The turret turns on a robot's base and carries its arm. Datum: base mounting face and column axis, x forward, in mm.

- Waist reducer below: 520 spigot, 24 M12 on 552, face at height 325. Its gear's 175 × 18 bearing sits at 457.
- Waist motor at (−184, 184), face at 495: 114.3 pilot, four M12 on 200.
- Shoulder axis along y, at x 300, height 814.5. Two opposed reducers: 328 spigots, 24 M12 on 352, faces at y ±262. Their covers: faces at ±300, 16 M10 on 414.
- The arm moves within y ±175.
- Levelling-rod pin, 35: 428 behind and 169 above the shoulder, face at y −340.
- Balancer pin, 50: 320 above the shoulder, face at y 248.
- Stop pin on the base, 30 × 50: 356 in front of the column axis, top at height 393. A lug under the turret meets it.
- Seven buffers, 50 × 28 on M10, end the travel of the lower arm and of the crank beside it, which drives the upper arm.
- A measurement board, 150 × 84, and its battery sit behind a hatch in the cheek at +y.

Peak torque is 11 kN m per shoulder reducer and 9.4 kN m at the waist. Salty, hosed halls; 600 a year.

Three reducers on two axes at right angles must stay true to each other, so I make one stiff piece. At 600 a year a sand casting in ductile iron repays its pattern.

A round skirt takes the waist reducer. Above it lies a 45 mm table, and two cheeks rise from that, one on each side of the arm. The cheeks are cored from the inside, which leaves outer walls of about 22 mm, and a cross wall in front ties them together. The motor stands on a raised pad behind. Bosses carry the two pins out to their faces.

At 11 kN m the 24 M12 screws on 352 mm share 62 kN, or 2.6 kN each.

Without a drain, hosing would leave brine up to 33 mm deep on the table, between the front wall, the cheeks and the hub. So a 20 mm hole at (345, 0) lets it out down through the table, 23 mm in front of the skirt.

Machined faces get 4 mm of stock, but the floor of the board's room 3, the cable ports 2 and the spot faces on the hub 1. The casting is poured on its side, with the skirt, the table and the inner faces in a core pack. The two shoulder seats are ground in one holding, so that they share an axis.

The model, in CadQuery:

```python
"""Turret."""

import math
import cadquery as cq


def polar(radius, angle):
    return (radius * math.cos(math.radians(angle)), radius * math.sin(math.radians(angle)))


def ring(circle, count, start=0.0, centre=(0, 0)):
    return [(centre[0] + x, centre[1] + y) for x, y in (polar(circle / 2, start + 360 * k / count) for k in range(count))]


def grid(xs, ys, centre=(0, 0)):
    return [(centre[0] + x, centre[1] + y) for x in xs for y in ys]


def both(size):
    return (-size, size)


class Reducer:
    def __init__(self, case, flange_span, case_screws, size):
        self.case, self.flange_span, self.case_screws, self.size = case, flange_span, case_screws, size


class Motor:
    def __init__(self, pilot, screws, size):
        self.pilot, self.screws, self.size = pilot, screws, size


SHOULDER_OUT, SHOULDER_HEIGHT = 300, 814.5
REAR_TIE = polar(460, 158.5)
STOCK = 4
DRAFT = 2
LEAD_IN = 1
END_FLOAT = 1
PITCH = {3: 0.5, 4: 0.7, 5: 0.8, 6: 1, 8: 1.25, 10: 1.5, 12: 1.75, 16: 2, 20: 2.5, 24: 3}
WAIST_GEAR = Reducer(520, (33, 63), ring(552, 24, 7.5), 12)
ARM_GEAR = Reducer(328, (92, 117), ring(352, 24, 7.5), 12)
MODULE = 4
PINION_TEETH = 24
CENTRE_TEETH = 106
STOP_LUG = 326
STOP_NOTCH, STOP_NOTCH_AT = (335, 62), 112  # the base's stop pin lifts out through this notch in the table, once its pivot is drawn
SKIRT, SKIRT_FOOT, TABLE, TABLE_SPAN, GEAR_ROOM, HUB_TOP, MOTOR_SEAT = 312, 325, 390, (400, 445), 457, 497, 495
SKIRT_BLOCK = -60  # a cast block under the table, in place of one flat
MOTOR_BEARING = 135  # the waist motor stands at the far rear
WAIST_MOTOR = polar(MODULE * (PINION_TEETH + CENTRE_TEETH) / 2, MOTOR_BEARING)
MAIN_MOTOR = Motor(114.3, ring(200, 4, 45, WAIST_MOTOR), 12)
CHEEK_RADIUS, CHEEK_IN, CHEEK_OUT, OUTPUT_FACE = 255, 205, 300, 170
NEAR_CHEEK = [(0, 0, CHEEK_RADIUS), (*REAR_TIE, 56), (-530, -250, -280), (-228, -378, 24), (90, -372, 30)]
FAR_CHEEK = [(0, 0, CHEEK_RADIUS), (-325, -70, -65), (-342, -180, 36), (-348, -372, 30), (90, -372, 30)]
COVER = 436
FLANGE_ROOM = 384
COVER_SCREWS = ring(414, 16, 11.25)
CABLE_PORT, SYNC_ANGLE, CHEEK_PAD = (-25, -275), 18, (-205, -215)
LIFT_PAD, LIFT_PAD_AT = 394, (-210, -392)  # for the fork-lift set
LIFT_HOLES = grid(both(100), (0,), LIFT_PAD_AT)
BOARD_ROOM, BOARD_ROOM_AT, BOARD_ROOM_DEPTH = (166, 136), (-268, -248), 80
HATCH_CORNER = 14
HATCH_SCREWS = grid(both(93), (-70, 0, 70)) + grid((0,), both(78))
BUFFER = (50, 28)
BUFFERS = [(455, -140, 594), (455, 140, 594), (-170, -55, 547), (-170, 55, 547)]  # two meet pads on the lower arm's ears, and two the crank at -21 degrees
SPUR = (80, -205, 58)
HEEL = 236
HEEL_AT = 140
SYNC_HOLE, WAIST_SYNC, LEAN_SYNC = 12, (-360, 0), (268, -42)
DRAIN_HOLE, TABLE_DRAIN = 20, (345, 0)  # lets brine off the table, between the front wall and the hub
BALANCER_PIVOT = (0, 320)
BALANCER_BOSS = -248
LOWER_TIE_BOSS = 340
TIE_SEAT = 35
BALANCER_SEAT = 50
PIN_DEPTH = 32
GEAR_BEARING = (140, 175, 18)
WAIST_PLUGS, TURRET_POSTS, PLUG_SEAT = [(40, -160), (-90, -150)], [(150, 28), (150, 172)], 477
BOARD_AT = (0, 21)
BOARD_SCREWS = grid(both(69), both(36), BOARD_AT)
BATTERY_AT, BOARD_PORTS = (38, -40), grid((-62, -24), (-44,))
BATTERY_SCREWS = grid(both(34), (0,), BATTERY_AT)
XY = cq.Plane.XY()


def offset(plane, level):
    return cq.Plane(plane.toWorldCoords((0, 0, level)), plane.xDir, plane.zDir)


def outline(circles, plane=XY):
    """A closed wire wrapped anticlockwise round circles (x, y, radius); a negative radius is a hollow."""
    ways = [math.degrees(math.atan2(b[1] - a[1], b[0] - a[0]) - math.acos((a[2] - b[2]) / math.dist(a[:2], b[:2]))) for a, b in zip(circles, circles[1:] + circles[:1])]

    def on(c, angle):
        x, y = polar(c[2], angle)
        return (c[0] + x, c[1] + y)

    wire = cq.Workplane(plane).moveTo(*on(circles[0], ways[-1]))
    for k, c in enumerate(circles):
        sweep = (ways[k] - ways[k - 1]) % 360 - 360 * (c[2] < 0)
        wire = wire.threePointArc(on(c, ways[k - 1] + sweep / 2), on(c, ways[k]))
        wire = wire.lineTo(*on(circles[(k + 1) % len(circles)], ways[k]))
    return wire.close()


def corners(x0, x1, y0, y1, r):
    return [(x0 + r, y0 + r, r), (x1 - r, y0 + r, r), (x1 - r, y1 - r, r), (x0 + r, y1 - r, r)]


def slab(circles, z0, z1, mid=0, edge=0, at=XY):
    """An outline drawn from the parting at mid to z0 and z1, with draft and rounded edges."""
    ends = [z for z in (z0, z1) if z != mid]
    part = cq.Workplane()
    for z in ends:
        part = part.union(outline(circles, offset(XY, mid)).extrude(z - mid, taper=DRAFT))
    if edge:
        part = part.edges().filter(lambda e: any(abs(e.Center().z - z) < 0.5 for z in ends)).fillet(edge)
    return part.val().moved(cq.Location(at))


def spun(points, at=cq.Location()):
    """A round piece: points (radius, z), or (radius, z, blend) for a rounded corner."""
    section = cq.Face.makeFromWires(cq.Wire.makePolygon([cq.Vector(p[0], 0, p[1]) for p in points], close=True))
    for p in points:
        if any(p[2:]):
            corner = min(section.Vertices(), key=lambda v: math.dist(v.toTuple(), (p[0], 0, p[1])))
            section = section.fillet2D(p[2], [corner])
    return cq.Solid.revolve(section, 360.0, cq.Vector(0, 0, 0), cq.Vector(0, 0, 1)).moved(at)


def boss(d, z0, z1, centre=(0, 0), mid=0, edge=6, at=XY):
    """A cast boss or round core, d across at the parting."""
    radius = lambda z: d / 2 - abs(z - mid) * math.tan(math.radians(DRAFT))
    waist = [(d / 2, mid)] if z0 + edge < mid < z1 - edge else []
    return spun([(0, z0), (radius(z0), z0, edge), *waist, (radius(z1), z1, edge), (0, z1)], cq.Location(at) * cq.Location(cq.Vector(*centre, 0)))


class Feature:
    def __init__(self, kind, d, depth, planes, other):
        self.kind, self.d, self.depth, self.planes, self.other = kind, d, depth, planes, other


HOLES = ("drill", "tap")


def top(level, plane=XY):
    return (offset(plane, level), 1)


def under(level, plane=XY):
    return (offset(plane, level), -1)


def feature(kind, d, depth, face, points, other=0):
    plane, way = face
    return Feature(kind, d, depth, [cq.Plane(plane.toWorldCoords(p), plane.xDir, plane.zDir * way) for p in points or [(0, 0)]], other)


def facing(d, face, *points, high=STOCK + 1):
    """A flat face, d across, or (length, width); all that stands on it goes."""
    return feature("face", d, high, face, points)


def spot_face(d, face, *points, high=STOCK):
    return feature("face", d, high, face, points)


def seat(d, depth, face, *points):
    """An H7 bore with a lead-in."""
    return feature("seat", d, depth, face, points)


def recess(d, depth, face, *points):
    return feature("recess", d, depth, face, points)


def pocket(size, depth, face, *points, corner):
    return feature("pocket", size, depth, face, points, corner)


def drilled(d, depth, face, *points):
    return feature("drill", d, depth, face, points)


def tapped(d, depth, face, *points, pitch=None):
    return feature("tap", d, depth, face, points, pitch or PITCH[d])


def pin_seat(d, screw, depth, face, at):
    """For an overhung pin, with the thread for its screw in the floor."""
    plane, way = face
    return [seat(d, PIN_DEPTH, face, at), tapped(screw, depth, (offset(plane, -way * PIN_DEPTH), way), at)]


def pilot(f):
    """Diameter and full depth of the drill that opens a hole."""
    return {"drill": (f.d, f.depth), "tap": (round(f.d - f.other + 0.01, 1), f.depth + 3 * f.other)}[f.kind]


def cutter(f):
    """The room that one feature takes, below z = 0, or above it for a flat face."""
    if isinstance(f.d, tuple):
        if f.kind == "face":
            return cq.Workplane("XY").rect(*f.d).extrude(f.depth).val()
        return cq.Workplane("XY").rect(*f.d).extrude(-f.depth).edges("|Z").fillet(f.other).val()
    r, z = f.d / 2, -f.depth
    if f.kind in HOLES:
        d, depth = pilot(f)
        step = {"drill": [], "tap": [(r, z), (d / 2, z)]}[f.kind]
        return spun([(0, 3), (r, 3), *step, (d / 2, -depth), (0, -depth - 0.3 * d)])
    return spun({"face": [(0, 0), (r, 0), (r, -z), (0, -z)],
                 "seat": [(0, 0), (r + LEAD_IN, 0), (r, -LEAD_IN), (r, z), (0, z)],
                 "recess": [(0, 0), (r, 0), (r, z), (0, z)]}[f.kind])


def machine(part, features):
    """Cuts the features from the piece."""
    for holes in (False, True):
        tools = [tool.moved(cq.Location(plane)) for f in features if (f.kind in HOLES) == holes for tool in [cutter(f)] for plane in f.planes]
        part = part.newObject([part.val().cut(*tools).clean()])
    return part


SHOULDER = cq.Plane((SHOULDER_OUT, 0, SHOULDER_HEIGHT), (1, 0, 0), (0, -1, 0))  # in the turret
HEEL_PLANES = [cq.Plane((SHOULDER_OUT + BUFFER[1], y, SHOULDER_HEIGHT - HEEL), (0, 1, 0), (-1, 0, 0)) for y in both(HEEL_AT)]  # in the turret
SPUR_PLANE = offset(cq.Plane(SHOULDER.toWorldCoords(SPUR), (0, 1, 0), (1, 0, 0)), -BUFFER[1])  # in the turret
SYNC_PLANES = [cq.Plane(SHOULDER.toWorldCoords((*polar(CHEEK_RADIUS + 8, SYNC_ANGLE), z)), (0, 1, 0), (polar(1, SYNC_ANGLE)[0], 0, polar(1, SYNC_ANGLE)[1])) for z in both(255)]


def turret_casting():
    face = CHEEK_OUT - STOCK
    thick = TABLE_SPAN[1] - TABLE_SPAN[0]
    turret = (
        cq.Workplane("XY", origin=(0, 0, TABLE_SPAN[0])).circle(TABLE).extrude(thick)
        .union(cq.Workplane("XY", origin=(165, 0, TABLE_SPAN[0])).rect(520, 628).extrude(thick).edges("|Z").fillet(40))
        .edges("|Z").filter(lambda e: abs(math.hypot(e.Center().x, e.Center().y) - TABLE) < 0.01 and abs(e.Center().y) > 1).fillet(60)
        .faces("|Z").edges().fillet(8)
    )
    notch = outline(corners(STOP_NOTCH[0], TABLE + 20, *both(STOP_NOTCH[1] / 2), 8)).extrude(HUB_TOP)
    turret = turret.cut(notch.rotate((0, 0, 0), (0, 0, 1), STOP_NOTCH_AT))
    # a flat for a movable stop every 15 degrees
    skirt = cq.Workplane("XY", origin=(0, 0, SKIRT_FOOT - STOCK)).polyline(ring(2 * SKIRT / math.cos(math.radians(7.5)), 24, 7.5)).close().extrude(90)
    scallops = cq.Workplane("XY", origin=(0, 0, SKIRT_FOOT - STOCK)).pushPoints(ring(2 * (SKIRT + 18), 24, 7.5)).circle(24).extrude(90)
    turret = turret.union(skirt.cut(scallops))
    turret = turret.union(slab(corners(290, SKIRT + 22, -52, 52, 6), SKIRT_FOOT + 5, 410, 410, 3, cq.Plane((0, 0, 0), (*polar(1, SKIRT_BLOCK), 0), (0, 0, 1))))
    turret = turret.union(spun([(0, 430), (305, 430), (270, 478, 40), (112, 478, 8), (108, HUB_TOP + STOCK), (0, HUB_TOP + STOCK)]))
    turret = turret.union(slab(corners(*both(89), *both(89), 16), 430, MOTOR_SEAT + STOCK, 430, 0, cq.Plane((*WAIST_MOTOR, 0), (1, 0, 0), (0, 0, 1))))
    turret = turret.union(slab(corners(-382, -290, -20, 20, 8), STOP_LUG, 410, 410, 4))  # the lug that meets the stop pin
    turret = turret.union(slab(NEAR_CHEEK, CHEEK_IN, face, CHEEK_IN + 20, 14, SHOULDER))
    turret = turret.union(slab(FAR_CHEEK, -face, -CHEEK_IN, -CHEEK_IN - 20, 14, SHOULDER))
    turret = turret.union(outline([(92, -378, 16), (170, -236, 14)], SHOULDER).extrude(CHEEK_IN + 25, both=True))  # front wall
    for span in ((270, CHEEK_OUT + STOCK), (-CHEEK_OUT - STOCK, -270)):
        turret = turret.union(boss(COVER + 14, *span, mid=span[span[0] < 0], edge=0, at=SHOULDER))
    turret = turret.union(boss(78, 260, LOWER_TIE_BOSS + STOCK, REAR_TIE, 260, 0, SHOULDER))
    turret = turret.union(slab([(*BALANCER_PIVOT, 52), (-70, 205, 24), (70, 205, 24)], BALANCER_BOSS - STOCK, -190, -215, 8, SHOULDER))
    turret = turret.union(slab(corners(*(BOARD_ROOM_AT[0] + x for x in both(106)), *(BOARD_ROOM_AT[1] + y for y in both(91)), 16), -CHEEK_OUT - STOCK, -270, -270, 0, SHOULDER))
    for x, y, z in BUFFERS:
        turret = turret.union(boss(56, z - 45 if x > 0 else 440, z + STOCK, (x, y), z, 0))
    for z in both(HEEL_AT):  # ribs behind the front wall carry the heels' buffers
        rib = [(BUFFER[1] + 6, -376, 6), (92, -376, 6), (160, -236, 6), (BUFFER[1] + 6, 23 - HEEL, 6)]
        turret = turret.union(outline(rib, offset(SHOULDER, z)).extrude(30, both=True))
    x, y, z = SPUR[0] - BUFFER[1], *SPUR[1:]  # and a post that of the crank's spur
    post = [(x - 38, -376, 6), (92, -376, 6), (145, -272, 6), (x + 20, y - 40, -20), (x - 6, y + 25, 6), (x - 38, y + 25, 6)]
    turret = turret.union(outline(post, offset(SHOULDER, z)).extrude(28, both=True))
    for plane in SYNC_PLANES:
        turret = turret.union(boss(46, -25, 0, edge=3, at=plane))
    for way in (1, -1):
        pad = corners(*(v + side for v, half in zip(LIFT_PAD_AT, (142, 21)) for side in both(half)), 6)
        turret = turret.union(slab(pad, *sorted((way * 300, way * (LIFT_PAD + STOCK))), way * 300, 0, SHOULDER))
    turret = turret.union(slab(corners(*(v + side for v in CHEEK_PAD for side in both(22)), 5), 280, CHEEK_OUT + 10, 280, 2, SHOULDER))
    # Cored rooms
    turret = turret.cut(spun([(0, 300), (254, 300), (253, 364), (276, 380), (276, 434), (248, GEAR_ROOM), (70, GEAR_ROOM), (70, 520), (0, 520)]))
    turret = turret.cut(spun([(0, 419), (54, 419), (58, 423), (58, 472), (53, 477), (53, 520), (0, 520)], cq.Location(cq.Vector(*WAIST_MOTOR, 0))))
    for way in (1, -1):
        bore = [(0, 185), (227, 185), (223, 222), (217, 228), (159, 228), (159, 266), (186, 266), (187, 310), (0, 310)]
        turret = turret.cut(spun([(r, way * z) for r, z in bore], cq.Location(SHOULDER)))
        turret = turret.cut(boss(60, *sorted((way * 195, way * 310)), CABLE_PORT, way * 195, 2, SHOULDER))
    front = [(70, -324, 22), (132, -226, 14), (0, 0, -240)]
    turret = turret.cut(slab([*front, (-190, 195, 20), (-415, 165, 34), (-530, -250, -298), (-212, -318, 22)], 198, 274, 198, 10, SHOULDER))
    turret = turret.cut(slab([*front, (-145, -226, 20), (-145, -322, 22)], -274, -198, -198, 10, SHOULDER))
    turret = turret.cut(slab([(-262, -150, 16), (-212, -152, 14), (-240, -98, 12)], -274, -198, -198, 6, SHOULDER))
    turret = turret.cut(slab(corners(*(BOARD_ROOM_AT[0] + x for x in both(80)), *(BOARD_ROOM_AT[1] + y for y in both(65)), 16), -310, BOARD_ROOM_DEPTH - CHEEK_OUT - 3, -310, 0, SHOULDER))
    return turret


def cheek_features(face):
    """The seats of a shoulder reducer, its cover and the cable port; face(z) is a level on that cheek."""
    shelf = OUTPUT_FACE + ARM_GEAR.flange_span[0]
    return [facing(COVER + 22, face(CHEEK_OUT)), facing(370, face(shelf)),
            recess(FLANGE_ROOM, CHEEK_OUT - shelf, face(CHEEK_OUT)), seat(ARM_GEAR.case, 36, face(shelf)),
            facing(84, face(CHEEK_OUT - 6), CABLE_PORT, high=3),
            tapped(ARM_GEAR.size, 23, face(shelf), *ARM_GEAR.case_screws), tapped(10, 20, face(CHEEK_OUT), *COVER_SCREWS), tapped(5, 12, face(CHEEK_OUT - 6), *ring(70, 2, 0, CABLE_PORT))]


HATCH_PLANE = cq.Plane(SHOULDER.toWorldCoords((*BOARD_ROOM_AT, -CHEEK_OUT)), (-1, 0, 0), (0, 1, 0))
TURRET = [facing(2 * SKIRT + 14, under(SKIRT_FOOT)), seat(WAIST_GEAR.case, 27, under(SKIRT_FOOT)), seat(GEAR_BEARING[1], GEAR_BEARING[2] + END_FLOAT, under(GEAR_ROOM)),
          recess(162, 2, under(GEAR_ROOM + GEAR_BEARING[2] + END_FLOAT)), spot_face(30, top(PLUG_SEAT), *WAIST_PLUGS, *TURRET_POSTS),
          facing(224, top(HUB_TOP)), seat(150, 12, top(HUB_TOP)),
          facing((176, 176), top(MOTOR_SEAT), WAIST_MOTOR), seat(MAIN_MOTOR.pilot, 25, top(MOTOR_SEAT), WAIST_MOTOR),
          *(facing(60, top(z), (x, y)) for x, y, z in BUFFERS),
          *cheek_features(lambda z: top(z, SHOULDER)), *cheek_features(lambda z: under(-z, SHOULDER)),
          facing(84, top(LOWER_TIE_BOSS, SHOULDER), REAR_TIE), *pin_seat(TIE_SEAT, 12, 22, top(LOWER_TIE_BOSS, SHOULDER), REAR_TIE),
          facing(120, under(BALANCER_BOSS, SHOULDER), BALANCER_PIVOT), *pin_seat(BALANCER_SEAT, 16, 30, under(BALANCER_BOSS, SHOULDER), BALANCER_PIVOT),
          facing((220, 190), top(0, HATCH_PLANE)), pocket(BOARD_ROOM, BOARD_ROOM_DEPTH, top(0, HATCH_PLANE), corner=HATCH_CORNER),
          tapped(WAIST_GEAR.size, 24, under(SKIRT_FOOT), *WAIST_GEAR.case_screws), tapped(MAIN_MOTOR.size, 20, top(MOTOR_SEAT), *MAIN_MOTOR.screws),
          *(tapped(12, 18, top(SKIRT, cq.Plane((0, 0, 0), (*polar(1, a + 90), 0), (*polar(1, a), 0))), (0, 368)) for a in range(-165, 180, 15) if a != SKIRT_BLOCK),
          drilled(SYNC_HOLE, TABLE_SPAN[1] - STOP_LUG + 1, top(TABLE_SPAN[1]), WAIST_SYNC), drilled(SYNC_HOLE, 63, under(BALANCER_BOSS - STOCK, SHOULDER), (-LEAN_SYNC[1], LEAN_SYNC[0])), *(tapped(10, 18, top(0, plane)) for plane in (*HEEL_PLANES, SPUR_PLANE)),
          *(tapped(10, 18, top(z), (x, y)) for x, y, z in BUFFERS), *(tapped(10, 16, top(0, plane)) for plane in SYNC_PLANES), tapped(10, 11, top(PLUG_SEAT), *TURRET_POSTS),
          tapped(20, 23, top(PLUG_SEAT), *WAIST_PLUGS, pitch=1.5), tapped(5, 12, top(0, HATCH_PLANE), *HATCH_SCREWS),
          tapped(3, 8, top(-BOARD_ROOM_DEPTH, HATCH_PLANE), *BOARD_SCREWS, *BATTERY_SCREWS), drilled(25, 16, top(-BOARD_ROOM_DEPTH, HATCH_PLANE), *BOARD_PORTS),
          *(f for face in (top(LIFT_PAD, SHOULDER), under(-LIFT_PAD, SHOULDER)) for f in (facing((300, 52), face, LIFT_PAD_AT), tapped(16, 28, face, *LIFT_HOLES))),
          tapped(12, 20, top(CHEEK_OUT + 10, SHOULDER), CHEEK_PAD),
          drilled(DRAIN_HOLE, TABLE_SPAN[1] - TABLE_SPAN[0] + 1, top(TABLE_SPAN[1]), TABLE_DRAIN)]

result = machine(turret_casting(), TURRET)
```
